Folding this part down by hand tightens a boot strap, and it then keeps it shut. Take its pivot as datum: two rivets with 3.4 mm shoulders, in lugs whose outer faces are 26.4 mm apart, leave 3.2 mm beside each lug under the rivet's head. A coiled spring pin, 2.5 × 28 mm, lies 15 mm behind the pivot and 0.4 mm below; it must not wander, and on it turn a strap carrier 19.2 mm wide and a pawl whose thumb plate must stay within reach from above. The base plate's top is 8.8 mm below the pivot and ends 33 mm behind it. Two pointed pips on the base, 29.5 mm behind and 1.7 mm below, reach 10.35 mm to each side of the middle, to hold the part on a slack strap. The strap pulls with 100 N, a child may use 50 N, and the part opens 150 degrees. 80,000 a year.

Hand force sets the length. The strap's arm about the pivot is 15 mm at most, so a finger 50 mm out needs 100 × 15 / 50 = 30 N before friction. The lever therefore reaches 55 mm behind its pivot.

It is injection moulded in PA6, tough enough to snap and to be knocked, as a domed shell with 2.2 mm walls, 1.6 mm under the dish. A window 20 mm wide, open at the front, takes carrier and pawl and leaves the thumb plate free. Beside it two legs run outside the lugs, with 3.6 mm holes that turn on the rivets' shoulders. Behind the lugs these legs are solid, about 3.5 to 5 mm thick, so their outsides may sink as they cool. The pin's holes are 2.45 mm, so the coiled pin is tight in both legs.

The pips snap by about 0.35 mm into 2.2 mm holes. A flat stretch of the rim lands on the base plate as the closed stop. Behind that the rim rises, which leaves room for a fingertip, and a shallow dish marks the top.

CAD program (CadQuery, mm):

```python
"""Lever. The origin lies 11 mm below its pivot, on the underside of the base plate; x runs forward and z up."""

import cadquery as cq
from math import hypot

BASE_T = 2.2
LUG_OUT = 13.2
LUG_X = -6
PLAY = 0.2
LEVER_Z = 11
LEVER_TOP = 15.4
LEVER_TIP = 4.5
LEVER_DOME = 165
LEVER_WALL = 2.2
LEVER_STEP = (3.4, 3.1)
SNAP_X = -29.5
SNAP_Z = 9.3
SNAP_D = 2.2
LEVER_PLAN, DISH = [(LEVER_TIP, 16.4), (-20, 14), (-40, 11.3), (-51.5, 6.3), (-55, 0)], (-39, 25, 11)
LEVER_RIM = [(LEVER_TIP, LEVER_Z), (3, 7.5), (0, 6), (-14, 5.5), (-21, BASE_T), (-31, BASE_T), (-42, 7.2), (-60, 5.8)]
PIN_X = -15
PIN_Z = 10.6
PIN_HOLE = 2.45
LEVER_HOLES = [(0, LEVER_Z, LEVER_STEP[0] + PLAY), (PIN_X, PIN_Z, PIN_HOLE), (SNAP_X, SNAP_Z, SNAP_D)]
CARRIER_OUT = 9.6
PAWL_X = (-22.5, 4)


def oval(x, length, width):
    """An oval of four arcs."""
    a, b, c = length / 2, width / 2, hypot(length, width) / 2
    flank, end = c * (c + a - b) / width, c * (c - a + b) / length
    # where the flank and end arcs meet
    u = (a - end) * flank / (flank - end)
    v = (flank - b) * end / (flank - end)
    return (
        cq.Workplane("XY", origin=(x, 0, 0))
        .moveTo(-u, v)
        .threePointArc((0, b), (u, v))
        .threePointArc((a, 0), (u, -v))
        .threePointArc((0, -b), (-u, -v))
        .threePointArc((-a, 0), (-u, v))
        .close()
    )


def block(x0, x1, width, z0, z1, draft=0, radius=0):
    """A block that narrows from z0 to z1."""
    outline = cq.Sketch().rect(x1 - x0, width)
    if radius:
        outline = outline.vertices().fillet(radius).reset()
    return (
        cq.Workplane("XY", origin=((x0 + x1) / 2, 0, z0))
        .placeSketch(outline)
        .extrude(z1 - z0, taper=draft)
    )


def across(x, z, d):
    """A pin, boss or hole along y."""
    return cq.Workplane("XZ", origin=(x, 0, z)).circle(d / 2).extrude(60, both=True)


def dome(less):
    return (
        cq.Workplane("XY")
        .sphere(LEVER_DOME - less)
        .rotate((0, 0, 0), (1, 0, 0), 90)
        .rotate((0, 0, 0), (0, 1, 0), 90)
        .translate((PIN_X, 0, LEVER_TOP - LEVER_DOME))
    )


def lever_body(less):
    """The lever's domed outside, less a wall."""
    rims = []
    for z, inset in ((0, less), (LEVER_TOP + 1, less + 0.3)):
        half = [(x + inset * (1 - y / 15) if x < 0 else x + less - z / 50, max(y - inset, 0)) for x, y in LEVER_PLAN]
        points = half + [(x, -y) for x, y in half[-2::-1]]
        rims.append(cq.Workplane("XY", origin=(0, 0, z)).spline(points).close().val())
    return cq.Workplane(obj=cq.Solid.makeLoft(rims)).intersect(dome(less))


def under_lever():
    """All below the lever's rim; its lowest stretch lands on the base."""
    return (
        cq.Workplane("XZ")
        .moveTo(-60, -40)
        .lineTo(8, -40)
        .lineTo(8, LEVER_Z + 1)
        .lineTo(*LEVER_RIM[0])
        .spline(LEVER_RIM[1:3], includeCurrent=True)
        .polyline(LEVER_RIM[3:], includeCurrent=True)
        .close()
        .extrude(60, both=True)
    )


def make_lever():
    window = PAWL_X[0] - 1.3
    dish = oval(*DISH).extrude(LEVER_TOP).cut(dome(0.6))
    hollow = lever_body(LEVER_WALL).intersect(block(-60, window + 4, 2 * CARRIER_OUT + 1, -1, 20, 0.6))
    lever = (
        lever_body(0)
        .faces("%SPHERE")
        .edges("<X")
        .fillet(1.3)
        .cut(under_lever())
        .cut(dish)
        .cut(hollow)
        .cut(block(window, 12, 2 * (CARRIER_OUT + PLAY) + 0.5, 0, 17, 0.6, 2.5))
        .cut(block(LUG_X - 1, 12, 2 * (LUG_OUT + PLAY) + 0.4, 0, 17, 0.6, 1))
    )
    for hole in LEVER_HOLES:
        lever = lever.cut(across(*hole))
    return lever


result = make_lever()
```
